This plate closes one end of a flow meter's round steel housing and passes the pipe's loads from the pipe fitting into the housing tube. 4,000 are needed a year.

Measured outward from the fitting's shoulder, on which the plate rests:
- The shoulder is 36 mm across. The fitting's collar is 31.9 mm across and ends at 5.5 mm.
- The plate must pass over the fitting's hexagon, 31 mm across its corners.
- The housing tube is 70 mm outside. Its end lies at 2 mm, and it is bored to 67 mm for 2.5 mm of its length. Its outer edge has a 0.4 mm chamfer.
- Pressure pushes the fitting outward with 700 N in the test.
- Both joints must be permanent and watertight (IP67), in wet halls. The tube is of 304 stainless steel and the fitting of 316L.

Both joints are to be permanent and tight, so I weld them, and 304 welds well to the steel around it. A laser-cut blank is turned to shape, since the fits are all round.

A step 66.9 mm across and 2 mm long locates in the tube's 67 mm bore and backs the closing seam. The rim outside it is 3 mm thick and 70 mm across, flush with the tube, with a 0.4 mm chamfer that forms a small V with the tube's own.

The 32 mm bore slides over the hexagon and fits the collar. Round it stands a lip 0.5 mm high, tapering to a land 0.2 mm wide. It ends level with the collar and gives the weld a thin edge to melt, without filler.

The pressure pushes the plate away from the tube's end, so the closing seam holds it. Taken as a ring held there but free to tilt, the 5 mm plate sees 3 × 700 × 17.5 / (π × 16 × 5² × ln(33.5 / 16)) = 40 MPa at its bore.

CAD program (CadQuery, mm):

```python
"""End plate."""

import cadquery as cq

SHELL_R = 35
SEAM, RIM_T, RIM_ROUND = 0.4, 3, 1
BEAD_W, LINE_W, LINE_DEPTH, LIP_W, LIP_H, LAND = 1.3, 0.5, 0.2, 1.3, 0.5, 0.2  # the band beside each seam, and the weld lip round each collar
STEP_D, STEP_T = 67, 2  # locating step of the end plates
PLAY = 0.1
COLLAR_D = 32

rim = (
    cq.Workplane("XY", origin=(0, 0, STEP_T))
    .circle(SHELL_R)
    .extrude(RIM_T)
    .faces(">Z")
    .edges()
    .fillet(RIM_ROUND)
    .faces("<Z")
    .edges()
    .chamfer(SEAM)
)
step = cq.Workplane("XY").circle((STEP_D - PLAY) / 2).extrude(STEP_T)
line = (
    cq.Workplane("XY", origin=(0, 0, STEP_T + BEAD_W))
    .circle(SHELL_R)
    .circle(SHELL_R - LINE_DEPTH)
    .extrude(LINE_W)
)
lip = (
    cq.Workplane("XZ", origin=(0, 0, STEP_T + RIM_T))
    .polyline([(0, 0), (COLLAR_D / 2 + LIP_W, 0), (COLLAR_D / 2 + LAND, LIP_H), (0, LIP_H)])
    .close()
    .revolve(360, (0, 0, 0), (0, 1, 0))
)

plate = (
    rim.union(step)
    .cut(line)
    .union(lip)
    .faces(">Z")
    .workplane(origin=(0, 0, 0))
    .hole(COLLAR_D)
    .faces("<Z")
    .edges()
    .chamfer(SEAM)
)

result = plate
```
